Operators knock the stylus rod off our measuring arm and must put it back by feel, without tools and never upside down. Magnets pull three balls on the rod's holder into three vees on the arm. Please design the guide that brings them together; it rides on the arm.

Datum: the vees' face, on the arm's centreline.
- Arm's head: 12 mm wide, 23 mm high, reaching 6 mm back.
- Holder, seated 0.5 mm in front: also 12 x 23 mm, but its two upper corners are cut 4 mm at 45° over its first 6 mm. The balls stand out 1.5 mm.
- A vee catches a ball up to 1.6 mm off centre.
- The pivot is 58 mm behind. The arm swings up to 6° inside a cover window 20 mm wide and 43 mm high.

Once seated, the holder may touch only the vees, and a knock must still tip it out. Every gram here has to be balanced at the arm's tail. Volume: 120 a year.

The guide has to steer the holder in, then let go of it. So it flares: 2 mm of play all round at the mouth, narrowing to 0.3 mm at the vees' face. When the balls reach that face the play is about 0.8 mm, well within the 1.6 mm that a vee catches. Straight, close walls would catch the holder as a knock tips it.

The opening copies the holder's two cut corners. Upside down, the holder's full corners jam about 1 mm in, before the balls reach the vees. The flare is 5.5 mm long, since the holder's full corners begin at 6.5 mm.

Behind it, a socket goes 6 mm over the arm's head. Printed nylon can come out 0.3 mm small, so with only 0.05 mm a side for glue the socket could be 0.2 mm too tight to go on. It therefore has 0.2 mm a side, 12.4 x 23.4 mm, which leaves 0.05 mm in the smallest print. Even 0.2 mm off centre, the funnel then clears the seated holder, which has 0.45 mm of play. The filled corners stop it at the right depth.

Walls of about 1 mm keep the mouth 18 mm wide in the 20 mm window. Printed nylon needs no mould for 120 a year, ignores the magnets and weighs about 1.1 g; aluminium would weigh 2.9 g.

CAD program (CadQuery, mm):

```python
"""Seat funnel. Bonded round the arm's head. It leads the holder's balls into the vees, and flares enough to let the rod break away.
Origin on the arm's pivot: the vees' face lies at x = -58, and the mouth looks toward -x."""

import math

import cadquery as cq

ARM_XS = (-58, 86)
HOLDER_Y = 6
HOLDER_Z = 11.5
FUNNEL_L = 5.5
FUNNEL_PLAYS = (0.3, 2)
FUNNEL_WALL = 1
SOCKET_PLAY = 0.2  # a side, for glue; printed nylon can come out 0.3 small
HOLDER_KEY = 4


def rounded(play):
    """The funnel's outside, a rounded rectangle."""
    grown = play + FUNNEL_WALL
    return cq.Sketch().rect(2 * (HOLDER_Y + grown), 2 * (HOLDER_Z + grown)).vertices().fillet(FUNNEL_WALL)


def keyed_section(margin):
    """The holder's end, grown by a margin."""
    shift = margin * math.tan(math.radians(22.5))
    half = [
        (HOLDER_Y + margin, -HOLDER_Z - margin),
        (HOLDER_Y + margin, HOLDER_Z - HOLDER_KEY + shift),
        (HOLDER_Y - HOLDER_KEY + shift, HOLDER_Z + margin),
    ]
    points = half + [(-y, z) for y, z in half[::-1]]
    return cq.Sketch().polygon(points + points[:1])


face, (near, wide) = ARM_XS[0], FUNNEL_PLAYS
mouth = cq.Workplane("YZ", origin=(face - FUNNEL_L, 0, 0))
at_face = cq.Location((0, 0, FUNNEL_L))
at_end = cq.Location((0, 0, FUNNEL_L + 6))

body = mouth.placeSketch(
    rounded(wide), rounded(near).moved(at_face), rounded(near).moved(at_end)
).loft(ruled=True)

flare = (
    cq.Workplane("YZ", origin=(face - FUNNEL_L, 0, 0))
    .placeSketch(keyed_section(wide), keyed_section(near).moved(at_face))
    .loft(ruled=True)
)

socket = (
    cq.Workplane("YZ", origin=(face, 0, 0))
    .rect(2 * (HOLDER_Y + SOCKET_PLAY), 2 * (HOLDER_Z + SOCKET_PLAY))
    .extrude(6)
)

result = body.cut(flare).cut(socket)
```
